Chips falling from a lathe's tool turret should not land on the piston rod behind a gripper's jaw, so the jaw carries a small roof. From the gripper's centre, the open jaw is a plate 190 mm wide and 12 mm thick, with its inner face at y = 285 mm. Two M5 threads in its top edge sit at x = ±45, y = 291. The jaw moves 25 mm inwards to close. A fixed sensor post, 16 mm across, stands at x = −43, y = 235 and rises past the roof, and the air cylinder ends at y = 198. Its 12 mm rod runs on from there to the jaw at x = 0. The jaw rides on two shoes, level with its top edge; the screw heads on them stand 5 mm higher and reach out to y = 233.25. There is no load but chips and coolant. One per gripper, 1,000 a year.

The roof only catches chips, so it is a flat 6 mm plate of 6061, laser-cut, with two 5.5 mm screw holes drilled in a jig. It is as wide as the jaw, 190 mm, and reaches 62 mm inwards from the jaw's outer face, to y = 235. When the jaw closes, that edge moves to y = 210 and stays 12 mm from the cylinder. The shoes' screw heads move with the roof, 1.75 mm from its edge.

The roof alone does not keep all chips off the rod. With the jaw open, 37 mm of rod lie bare between the cylinder and the roof, and the closing jaw draws 25 mm of that into the cylinder. A roof long enough to cover it would strike the cylinder. So the designer of the gripper's deck is asked for a fixed hood of 2 mm aluminium sheet, 40 mm wide, over the rod from y = 198 to y = 245. Midway in the 16 mm of height between rod and roof, it clears each by 7 mm. It reaches 10 mm under the open roof, and the closed jaw stays 15 mm from its end, so with it the rod is covered from above throughout the stroke. Its one leg stands on the side away from the sensor post, where the deck is free. The hood is a piece of its own, and the model below has only the roof.

The sensor post stands in the roof's way even when the jaw is open. A notch 24 mm wide and 36 mm deep lets the post in, with 4 mm on each side and 3 mm left at the bottom when the jaw is fully closed. The notch's corners have a 3 mm radius.

Aluminium keeps the moving mass low, since everything on the gripper comes off the payload. Tumbling breaks the edges, and the bare alloy needs no coating against the coolant.

The part in CadQuery (millimetres):

```python
"""Left jaw top. x and y run from the gripper's centre; z = 0 is the underside, which lies on the jaw's top edge, 98 above that centre."""

import cadquery as cq

CLEAR = {3: 3.4, 4: 4.5, 5: 5.5, 6: 6.6, 8: 9, 10: 11, 12: 13.5, 16: 17.5}

JAW_Y, JAW_T, JAW_W, STROKE = 285, 12, 190, 25
JAW_TOP_TAPS, JAW_TOP, JAW_TOP_T = [(x, JAW_Y + JAW_T / 2) for x in (-45, 45)], 62, 6
POST_AT = (-43, 235)

JAW_TOP_Y = JAW_Y + JAW_T - JAW_TOP
POST_NOTCH = (24, POST_AT[1] + STROKE + 11 - JAW_TOP_Y)

notch = cq.Workplane("XY", origin=(POST_AT[0], JAW_TOP_Y, 0)).box(*POST_NOTCH, JAW_TOP_T, centered=(True, False, False))

plate = (
    cq.Workplane("XY", origin=(0, JAW_TOP_Y, 0))
    .box(JAW_W, JAW_TOP, JAW_TOP_T, centered=(True, False, False))
    .cut(notch)
    .edges("|Z")
    .fillet(3)
    .faces(">Z")
    .workplane(origin=(0, 0, 0))
    .pushPoints(JAW_TOP_TAPS)
    .hole(CLEAR[5])
)

result = plate
```
